- Holds the two end frames of a vanity's steel base apart, just above the floor, at front and rear.
- Datum: the rail's middle. The frames' facing leg surfaces are 583 mm to either side.
- Legs are 20 mm square, and the rail should lie flush with them. Its axis is 17 mm above the floor.
- From each leg a solid spigot, 16 x 16 x 50 mm, runs along the rail, 0.5 mm inward of its axis. It has M6 threads 15 and 35 mm from the leg, square to the rail and level with the floor.
- The rear rail is 28 mm from the wall, so screws can be reached only from inside the base.
- No stored load; it keeps the legs from spreading or racking when the vanity is pushed.
- Wet floor, mopping.
- 4,000 a year.

Flush with a 20 mm leg and over a 16 mm spigot, the rail comes out as square tube of 20 x 20 mm. A 1.5 mm wall leaves a 17 mm bore, so the spigot enters with 1 mm of play in all. A 2 mm wall would leave none.

It is S235 steel, sawn square to 1,166 mm so that both ends close on the legs, and powder coated against the wet floor.

Four 7 mm holes, 15 and 35 mm from the ends, take the M6 screws with 1 mm to spare for errors in the welded frames. They go through one wall only, the one facing into the base. The screws pull that wall against the spigot, and the outer face stays plain. The same rail, turned round, serves front and rear. One drilling jig does both ends.

CAD program (FreeCAD, mm):

```python
"""Floor rail."""

import FreeCAD as App
import Part
from FreeCAD import Vector

SIDES = (-1, 1)
BASE_W = 1206
TUBE = 20
TUBE_WALL = 1.5
TUBE_R = 2.5
RAIL_L = BASE_W - 2 * TUBE
TAB_SCREWS = (15, 35)
M6_CLEAR = 7


def make_bar(length, width, radius):
    bar = Part.makeBox(length, width, width, Vector(-length / 2, -width / 2, -width / 2))
    long_edges = [e for e in bar.Edges if abs(e.tangentAt(e.FirstParameter).x) > 0.99]
    return bar.makeFillet(radius, long_edges)


def make_tube(length, wall=TUBE_WALL):
    bore = TUBE - 2 * wall
    inner = make_bar(length, bore, TUBE_R - wall)
    return make_bar(length, TUBE, TUBE_R).cut(inner)


holes = [
    Part.makeCylinder(
        M6_CLEAR / 2,
        TUBE / 4,
        Vector(s * (RAIL_L / 2 - x), TUBE / 2, 0),
        Vector(0, -1, 0),
    )
    for s in SIDES
    for x in TAB_SCREWS
]
rail = make_tube(RAIL_L).cut(holes)

result = rail
Part.show(result)
```
